A robot's finger segment is plastic, but its knuckle is driven by a steel hexagon pin, 6 mm across flats. Under load the pin would work loose in the plastic. Ten reinforcements per robot, 500 a year, should carry the torque past that weak spot.

- Torque on the pin: up to 1.8 N m, both ways.
- A 3 mm steel pin, parallel to the first, crosses the segment 40 mm further out and can take force.
- The segment is 17 mm high at the side, with rounded ends of 8.5 mm radius about both pins.
- The part may sink up to 2 mm into the segment's side. It must not stand out, as the next finger is 3 mm away.
- It is bonded in place, with both pins passing through.

Spread over 40 mm, the torque becomes a small force: 1.8 N m / 0.040 m = 45 N on the outer pin, which the plastic bears easily. So the part is a flat lever from pin to pin.

It is wire-cut from 1.5 mm sheet of 42CrMo4 steel, twenty sheets in a stack. The whole outline and both holes come in one setting, with no tooling beyond drilled start holes. A laser would be cheaper, but it holds only about 0.1 mm, too coarse for the hexagon's fit. The thickness stays within the 2 mm allowed and lies flush.

The end round the hexagon has 6 mm radius, which leaves about 2.5 mm of steel beyond the hexagon's corners. From there it tapers to 3.5 mm radius at the outer pin, as the bending moment does. The weakest section runs through the hexagon's corners, where the full 1.8 N m gives roughly 60 MPa. The hexagon hole has 0.04 mm of play, so that little motion is lost. The outer hole is 3.2 mm, for adhesive.

The model, in FreeCAD:

```python
"""Finger lever. Lies flush in the side of a finger segment, and carries the knuckle pin's torque to the outer pin.
The origin lies on the knuckle pin's axis, in the middle of the segment's width; the outer pin is at z = -40."""

import math
import FreeCAD as App
import Part
from FreeCAD import Vector

SLIP = 0.04  # play of the hexagon pin; it is added to the hole
Y = Vector(0, 1, 0)

PHALANX = 40
FINGER_HALF = 9
LINK_SHEET = 1.5
KNUCKLE_HEX = 6
FINGER_PIN = 3
PRINT_BOND = 0.2  # by which the outer hole is wider than its pin, for adhesive
LEVER_R = 6
LEVER_TIP_R = 3.5


def finger_hole(d, x, z):
    return Part.makeCylinder(d / 2, 40, Vector(x, -20, z), Y)


def hex_hole(across):
    r = across / 2 / math.cos(math.pi / 6)
    y = -FINGER_HALF - 1
    corners = [Vector(r * math.cos(k * math.pi / 3), y, r * math.sin(k * math.pi / 3)) for k in range(6)]
    hexagon = Part.Face(Part.makePolygon(corners + corners[:1]))
    return hexagon.extrude(Y * (2 * (FINGER_HALF + 1)))


def lever_outline(y, length):
    """A face wrapped round the lever's two ends, with tangent lines between them."""
    slope = math.asin((LEVER_R - LEVER_TIP_R) / length)
    c, s = math.cos(slope), math.sin(slope)
    right = Vector(LEVER_R * c, y, -LEVER_R * s)
    left = Vector(-LEVER_R * c, y, -LEVER_R * s)
    tip_left = Vector(-LEVER_TIP_R * c, y, -length - LEVER_TIP_R * s)
    tip_right = Vector(LEVER_TIP_R * c, y, -length - LEVER_TIP_R * s)
    return Part.Face(Part.Wire([
        Part.Arc(right, Vector(0, y, LEVER_R), left).toShape(),
        Part.LineSegment(left, tip_left).toShape(),
        Part.Arc(tip_left, Vector(0, y, -length - LEVER_TIP_R), tip_right).toShape(),
        Part.LineSegment(tip_right, right).toShape(),
    ]))


length = PHALANX

lever = lever_outline(-FINGER_HALF, length).extrude(Y * LINK_SHEET)
lever = lever.cut(hex_hole(KNUCKLE_HEX + SLIP))
lever = lever.cut(finger_hole(FINGER_PIN + PRINT_BOND, 0, -length))

result = lever
Part.show(result)
```
